All cabinet plugs of a robot arm enter through one removable panel on its base, 800 panels a year. It sits on a barrel-sided boss 124 mm wide and 152 mm high, with an 88 x 116 mm opening and M4 threads at (±50, ±64) from the centre. It carries a power inlet at (16, 24), which needs a 28 x 58 mm cut-out and M3 threads 30 x 72 mm apart. Two sockets with M16 x 1.5 threads sit at (-33, 34) and (-31, -42). A third, with a 15.5 mm body, sits at (-7, -44) with M3 threads 16 mm above and below. The inlet reaches 12 mm behind the panel's front. Plugs are pushed and pulled with about 100 N, and splashes must stay out.

Almost every feature here is a machined hole or thread, so a casting would save little. I mill it from 6061 and powder coat it with the threads masked.

The cover follows the boss outline and is 20 mm deep. A 15 mm pocket leaves a 5 mm front wall, which gives the M3 threads ten turns and the M16 threads about three. The pocket matches the 88 x 116 mm opening, so an 18 mm rim seats all round on the boss and has room for sealant. The upper inlet threads and the lowest socket thread fall in that rim, where they end blind at 6.5 mm.

The four M4 heads are sunk 9 mm, clear of hands and plugs, with 11 mm of metal under them. The front edge is rounded to 4 mm.

The model, in build123d:

```python
"""Connector cover."""

from build123d import *

METRIC = {2.5: (0.45, 2.9, 4.5, 2), 3: (0.5, 3.4, 5.5, 2.5), 4: (0.7, 4.5, 7, 3), 5: (0.8, 5.5, 8.5, 4), 6: (1, 6.6, 10, 5), 8: (1.25, 9, 13, 6), 10: (1.5, 11, 16, 8)}
M4_SINK = (7.5, 4.2)
BOX_WIDTH = 124
BOX_HEIGHT = 152
BOX_BULGE = 4
BOX_CORNER = 14
COVER_DEPTH, COVER_WALL, COVER_RIM, COVER_EDGE, COVER_SINK = 20, 5, 18, 4, 9
COVER_SCREWS = (100, 128)


def both_sides(spots):
    return [(x, side * y) for x, y in spots for side in ((1, -1) if y else (1,))]


def box_outline(inset=0):
    """The barrel-shaped outline of the connector boss and its cover."""
    w, h = BOX_WIDTH / 2 - inset, BOX_HEIGHT / 2 - inset
    a, b = w - BOX_BULGE, h - BOX_BULGE
    with BuildSketch(mode=Mode.PRIVATE) as outline:
        with BuildLine():
            for side in (1, -1):
                ThreePointArc((side * a, -b), (side * w, 0), (side * a, b))
                ThreePointArc((-a, side * b), (0, side * h), (a, side * b))
        make_face()
        fillet(outline.vertices(), max(BOX_CORNER - inset, 5))
    return outline.sketch.face()


BOX_SPOTS = both_sides([(side * COVER_SCREWS[0] / 2, COVER_SCREWS[1] / 2) for side in (1, -1)])
INLET_SPOT, INLET_CUTOUT, INLET_CORNER, INLET_SCREWS = (16, 24), (28, 58), 5.5, (30, 72)
ROUND_SOCKET_SPOTS = ((-33, 34), (-31, -42), (-7, -44))  # fieldbus, safety, service
INLET_SPOTS = [(x * INLET_SCREWS[0] / 2, y * INLET_SCREWS[1] / 2) for x in (1, -1) for y in (1, -1)]
SERVICE_SCREWS = both_sides([(0, 16)])

with BuildPart() as cover:
    extrude(box_outline(), COVER_DEPTH, dir=(0, 0, 1))
    fillet(cover.edges().group_by(Axis.Z)[-1], COVER_EDGE)
    extrude(box_outline(COVER_RIM), COVER_DEPTH - COVER_WALL, dir=(0, 0, 1), mode=Mode.SUBTRACT)
    with Locations([(x, y, COVER_DEPTH) for x, y in BOX_SPOTS]):
        CounterBoreHole(METRIC[4][1] / 2, M4_SINK[0] / 2, COVER_SINK)
    with BuildSketch(Plane.XY.offset(COVER_DEPTH)):
        with Locations(INLET_SPOT):
            RectangleRounded(*INLET_CUTOUT, INLET_CORNER)
            with Locations(INLET_SPOTS):
                Circle(3 / 2)
        with Locations(ROUND_SOCKET_SPOTS):
            Circle(16 / 2)
        with Locations(ROUND_SOCKET_SPOTS[2]):
            with Locations(SERVICE_SCREWS):
                Circle(3 / 2)
    extrude(amount=-COVER_WALL - 1.5, mode=Mode.SUBTRACT)

result = cover.part
```
